A delivery robot charges through two metal strips on its back, and this piece insulates them from the steel panel that it sits on. Guests can touch it.

Origin on the panel's outer face, midway between the strips; x right seen from outside, y up, z outward, mm. The strips are 64 × 12 × 3, level, at y ±12, and the dock meets their outer faces at z 17. Each is held by countersunk M3 screws at x ±24 with nuts 5.5 across flats. At x −13 a brass pillar, 5.5 across flats, stands directly on the strip's back and takes the lead; no plastic may lie in that joint. The current is 6 A.

The panel is 2 thick, with a window 56 × 42 behind the strips and 3.4 mm holes at x ±34, y 0, for screws from behind. The surrounding cover leaves x ±47 and y −29; sensors begin at y 41. 2,000 a year.

Metal that carries 6 A in a place that anyone can touch calls for a flame-retardant plastic, here PC-ABS V0, and the pockets and bosses call for moulding. The piece is a shallow tray, 84 × 52 mm and 14 mm high, open towards the panel. The strips lie on its face, so their own 3 mm brings them to the dock's 17 mm.

Walls and face are 3 mm thick with 1 degree of draft. Inside, four hexagonal pockets, 5.7 mm across flats, keep the strips' nuts from turning, so one key is enough. Two 7.5 mm holes let the brass pillars reach the strips with clearance all round. The lead is then clamped metal to metal, and creep of the plastic cannot loosen it.

Two cored bosses at x ±34 take thread-forming screws from behind the panel. Their free ends lie flush with the rim, so both bear on the panel. The strips stay 12 mm apart, edge to edge.

CAD program (FreeCAD, mm):

```python
"""Contact holder."""

from math import cos, radians, sin, tan

import FreeCAD as App
import Part
from FreeCAD import Vector

WALL = 3
DRAFT = 1
CLEAR = {3: 3.4, 4: 4.5, 5: 5.5, 6: 6.6}  # clearance holes; a hole of the nominal size is tapped


def corners(x, y):
    return [(i * x, j * y) for j in (-1, 1) for i in (-1, 1)]


def pair(x, y):
    return [(-x, y), (x, y)]


def slope(angle):
    return tan(radians(angle))


CONTACT_PITCH = 24
CONTACT_SCREW_X = 24
HOLDER = (84, 52, 14)
HOLDER_SCREW_X = 34
CONTACT_NUT = (5.5, 2.4)
TERMINAL_X = -13
TERMINAL_ROOM = 7.5


def rounds(d, low, high, at, taper=0):
    """Round bosses or holes, d across at low; they widen upward by the taper."""
    height = high - low
    if taper:
        return [Part.makeCone(d / 2, d / 2 + height * slope(taper), height, Vector(x, y, low)) for x, y in at]
    return [Part.makeCylinder(d / 2, height, Vector(x, y, low)) for x, y in at]


def rounded_rectangle(length, width, radius, z):
    x, y = length / 2 - radius, width / 2 - radius
    centres = [(x, y), (-x, y), (-x, -y), (x, -y)]
    arcs = [
        Part.makeCircle(radius, Vector(cx, cy, z), Vector(0, 0, 1), 90 * i, 90 * (i + 1))
        for i, (cx, cy) in enumerate(centres)
    ]
    edges = []
    for i, arc in enumerate(arcs):
        start = arc.valueAt(arc.LastParameter)
        following = arcs[(i + 1) % 4]
        end = following.valueAt(following.FirstParameter)
        edges += [arc, Part.makeLine(start, end)]
    return Part.Wire(edges)


def drafted_box(size, corner, depth, floor, draft):
    """A rounded pocket from its floor downward, widening by the draft."""
    sections = []
    for z in (0, depth):
        more = z * slope(draft)
        sections.append(rounded_rectangle(size[0] + 2 * more, size[1] + 2 * more, corner + more, floor - z))
    return Part.makeLoft(sections, True, True)


def hexagon(flat, x, y, z):
    """A hexagon with a corner on +x; flat is the distance from its centre to a side."""
    radius = flat / cos(radians(30))
    return Part.makePolygon([
        Vector(x + radius * cos(radians(60 * (i % 6))), y + radius * sin(radians(60 * (i % 6))), z)
        for i in range(7)
    ])


def nut_pocket(x, y, top, depth):
    flat = CONTACT_NUT[0] / 2 + 0.1
    return Part.makeLoft(
        [hexagon(flat, x, y, top), hexagon(flat + depth * slope(DRAFT), x, y, top - depth)], True, True
    )


CONTACT_SCREWS = corners(CONTACT_SCREW_X, CONTACT_PITCH / 2)
TERMINALS = [(TERMINAL_X, way * CONTACT_PITCH / 2) for way in (-1, 1)]


def holder_form(share):
    size = [side - 2 * share * WALL for side in HOLDER]
    return drafted_box(size, 6 - share * WALL, HOLDER[2] - share * (WALL - 1), HOLDER[2] - share * WALL, DRAFT)


part = holder_form(0).cut(holder_form(1))
floor = HOLDER[2] - WALL

# Cored bosses for thread-forming screws, from their free end to the wall
screw = 2.9
length = HOLDER[2] - 0.5
holder_screws = pair(HOLDER_SCREW_X, 0)
bosses = rounds(2 * screw, 0, length, holder_screws, taper=DRAFT)
cores = rounds(0.8 * screw, 0, length - 2, holder_screws, taper=-0.5)

bosses += rounds(10, floor - 1.5, floor, CONTACT_SCREWS, taper=2 * DRAFT)
part = part.multiFuse(bosses).removeSplitter()

# pockets that keep the nuts from turning
pockets = [nut_pocket(x, y, floor, 2) for x, y in CONTACT_SCREWS]
holes = rounds(CLEAR[3], floor, HOLDER[2], CONTACT_SCREWS)
holes += rounds(TERMINAL_ROOM, floor, HOLDER[2], TERMINALS)
for tool in cores + pockets + holes:
    part = part.cut(tool)

result = part.removeSplitter()
Part.show(result)
```
